Pure water overflows a wafer dryer on all four sides, at up to 26 l/min, and falls through four chutes into a gutter that surrounds the vessel. The gutter has its floor already; it lacks its outer rim, which this part forms, one piece per side.

Measured from the dryer's centre and the top of the gutter's floor: the floor is 410 mm square and 9.5 mm thick, of PVDF, and the rim may not stand out beyond it, because the whole dryer is lowered between two frame rails 420 mm apart. The chutes' outer faces lie 194 mm from the centre and their lower ends 50 mm above the floor. Water leaving them must not splash over the rim. The rim must be tight at its corners.

The load is only the water's depth. Alcohol vapour is present. With four to a machine, plan for 48 a year.

Each side of the gutter gets a plain strip, 400.5 × 55 × 9.5 mm, routed from PVDF sheet. It has the floor's material and thickness, so the two weld well.

The length is the floor's 410 mm less one thickness. Each strip starts at one corner and butts against the next strip at the other, all the way round. Four identical pieces then close the square without mitres or a long and a short version.

The height comes from the chutes. They end 50 mm above the floor, and the 55 mm rim laps them by 5 mm, so the water is already inside the gutter when it leaves them.

Flush with the floor's edge, the strip has its inner face at 205 − 9.5 = 195.5 mm from the centre. That leaves 1.5 mm to the chutes. Water 55 mm deep presses with only 0.0005 MPa, so strength decides nothing here.

The part in build123d (millimetres):

```python
"""Launder wall: one side of the gutter's rim, drawn lying flat about its own middle.
Its length runs along x and its height along y; its inner face lies on z = 0."""

from build123d import *

DRYER_T = 9.5
LAUNDER = 410
GUTTER_H = 55
CUT = Mode.SUBTRACT


def ends(size):
    """A span as its two ends; a plain number is a length about zero."""
    return sorted(size) if isinstance(size, tuple) else (-size / 2, size / 2)


def block(x, y, z, r=0, mode=Mode.ADD):
    """A rectangle with corners of radius r, extruded along z."""
    (x0, x1), (y0, y1), (z0, z1) = ends(x), ends(y), ends(z)
    with BuildSketch(Plane.XY.offset(z0)) as outline:
        with Locations(((x0 + x1) / 2, (y0 + y1) / 2)):
            RectangleRounded(x1 - x0, y1 - y0, r) if r else Rectangle(x1 - x0, y1 - y0)
    extrude(outline.sketch, z1 - z0, mode=mode)


def rounds(d, span, at=((0, 0),), plane=Plane.XY, mode=Mode.ADD):
    """Circles on a plane, extruded over a span of its normal."""
    low, high = ends(span)
    with BuildSketch(plane.offset(low)) as circles:
        with Locations(*at):
            Circle(d / 2)
    extrude(circles.sketch, high - low, mode=mode)


def holes(d, span, at=((0, 0),), plane=Plane.XY):
    rounds(d, span, at, plane, CUT)


w = LAUNDER - DRYER_T
h = GUTTER_H
t = DRYER_T
r = 0
drilled = ()
opening = None

with BuildPart() as part:
    block(w, h, (0, t), r)
    if opening:
        block(opening[0], opening[1], (0, t), opening[2], CUT)
    for d, at in drilled:
        holes(d, (0, t), at)

result = part.part
```
